A push handle is fixed to the 3 mm plastic rear cover of an 84 kg robot. The plastic alone can't take the load, so a piece behind it must pass the force on to the frame.

Datum is the midpoint between the handle's two M6 screws, which are 130 mm to each side. The frame offers a flange 230 wide behind the cover. It begins 24 above the datum, with M5 threads 100 to each side and 41 above. The cover goes on with the handle and this piece already screwed to it, and must then be free to shift 1.5 each way on those threads before they are tightened. The handle is pushed inwards with 150 N, shared by both screws.

Seen from behind the robot, keep clear of a button's nut, 22 across, on one side: 95 out and 45 below. Strips behind the cover's edges leave 284 of width. There is peroxide vapour inside. We make 200 robots a year.

The push arrives 41 mm below the frame's screws, so this piece works in bending. I take 304 stainless sheet for the vapour, 3 mm thick, laser-cut and left flat.

Each side carries 75 N × 41 mm = 3,075 N·mm. If only 60 mm of width round an M5 hole works, less the hole, the section modulus is 78 mm³ and the stress about 39 MPa. That is under a fifth of the steel's yield.

The plate measures 280 by 72 mm, so it spreads the clamping over a broad patch of plastic and still fits between the strips. It runs from 18 mm below the handle's screws to 54 above, which leaves the button's nut free by about 16 mm. The four holes are plain and round, 6.6 mm for the handle and 8 for the frame. The usual 5.5 mm for an M5 screw would let the cover shift only 0.25 mm each way; 8 mm gives it the full 1.5. The corners are rounded to 4 mm.

The part in OpenSCAD (millimetres):

```openscad
// Handle plate. The origin is the plate's centre, 18 above the midpoint between the handle's screws; y is up and z points out to the cover. HANDLE_Z, BACKING_Z and REAR_SCREW_Z are heights above the floor.

$fn = 96;

SIDES = [1, -1];
CLEAR_M6 = 6.6;  // ISO 273 clearance hole
LOOSE_M5 = 8;  // wider hole: the cover can be set by 1.5 each way
EDGE_R = 4;
HANDLE_Z = 1000;
HANDLE_X = 130;
REAR_SCREW_X = 100;
REAR_SCREW_Z = 1041;
BACKING = [280, 72, 3];
BACKING_Z = 1018;

// Round holes in the sketch that is being drawn.
module holes(points, d) {
    for (p = points)
        translate(p) circle(d = d);
}

linear_extrude(BACKING[2])
    difference() {
        offset(r = EDGE_R)
            square([BACKING[0] - 2 * EDGE_R, BACKING[1] - 2 * EDGE_R], center = true);
        holes([for (side = SIDES) [side * REAR_SCREW_X, REAR_SCREW_Z - BACKING_Z]], LOOSE_M5);
        holes([for (side = SIDES) [side * HANDLE_X, HANDLE_Z - BACKING_Z]], CLEAR_M6);
    }
```
